This is the moving seal of a ring-shaped hydraulic cylinder. It rides on the back of a piston between a ground steel tube, 32 mm outside, and a honed bore of 43 mm, over a 24 mm stroke.

Take the piston's back face as datum. A ring-shaped tongue stands 2.5 mm back from it, 36 to 38.6 mm in diameter, with a barb out to 39.4 mm that starts 1.3 mm behind the face. Your part has to hold on to that. The piston clears both walls by 0.1 mm. At the end of the stroke the chamber's floor is 10.5 mm behind the datum. For fitting, the bore's mouth widens to 45 mm and the tube's tip narrows to 30.4 mm.

It must seal from near zero up to 80 bar, the proof pressure, in DOT 3 or 4 fluid from -40 to 120 °C. The yearly need is 100,000.

Brake fluid decides the rubber: EPDM. The section is a U-cup opening toward the fluid, so pressure spreads its two lips against tube and bore, and they need only a light touch at rest. Each lip stands 0.4 mm past its wall when free. The heel clears both walls by 0.25 mm, so only the lips rub while the pressure is low.

A recess in the front matches the piston's tongue, and the rubber snaps over the barb.

The lips end in bevelled noses that start 0.1 mm clear of each wall, so they find their way in. The part is compression moulded and parts at these noses, which keeps flash off the sealing bands 0.6 mm further on. It is 7.5 mm long and leaves 3 mm to the floor.

The model, in CadQuery:

```python
"""Main seal. A U-cup, drawn free: its heel clears both walls, and only its lips press on them; their bevelled noses lead it in."""

import cadquery as cq

BORE_R = 21.5
TUBE_R = 16
TONGUE_R, TONGUE_H, BARB = (18, 19.3), 2.5, 0.4
SEAL_H, SEAL_BODY, LIP_H, LIP_NOSE, LIP, HEEL = 7.5, 4.2, 2.2, 0.6, 0.4, 0.25


def section(*corners):
    """Half section about Z through corners (r, z) or (r, z, radius)."""
    points = [c[:2] for c in corners]
    half = cq.Sketch().polygon(points + points[:1])
    for r, z, radius in [c for c in corners if len(c) == 3]:
        half = half.reset().vertices(cq.selectors.NearestToPointSelector((r, z, 0))).fillet(radius)
    return half.reset()


TONGUE = [(TONGUE_R[0], 0, 0.4), (TONGUE_R[0] + 0.05, -TONGUE_H), (TONGUE_R[1], -TONGUE_H), (TONGUE_R[1] + BARB, 0.8 - TONGUE_H),
          (TONGUE_R[1] + BARB, 1.1 - TONGUE_H), (TONGUE_R[1], 1.2 - TONGUE_H, 0.3), (TONGUE_R[1], 0, 0.4)]  # the seal snaps over it

band = LIP_NOSE - SEAL_H
seal = cq.Workplane("XZ").placeSketch(section(
    (TUBE_R + HEEL, 0), *TONGUE, (BORE_R - HEEL, 0),
    (BORE_R - HEEL, LIP_H - SEAL_H), (BORE_R + LIP, band + 0.25), (BORE_R + LIP, band), (BORE_R - 0.1, -SEAL_H), (BORE_R - 0.7, -SEAL_H),  # outer lip
    (BORE_R - 1.7, -SEAL_BODY, 0.6), (TUBE_R + 1.7, -SEAL_BODY, 0.6),
    (TUBE_R + 0.7, -SEAL_H), (TUBE_R + 0.1, -SEAL_H), (TUBE_R - LIP, band), (TUBE_R - LIP, band + 0.25), (TUBE_R + HEEL, LIP_H - SEAL_H),  # inner lip
)).revolve(360, (0, 0, 0), (0, 1, 0))

result = seal
```
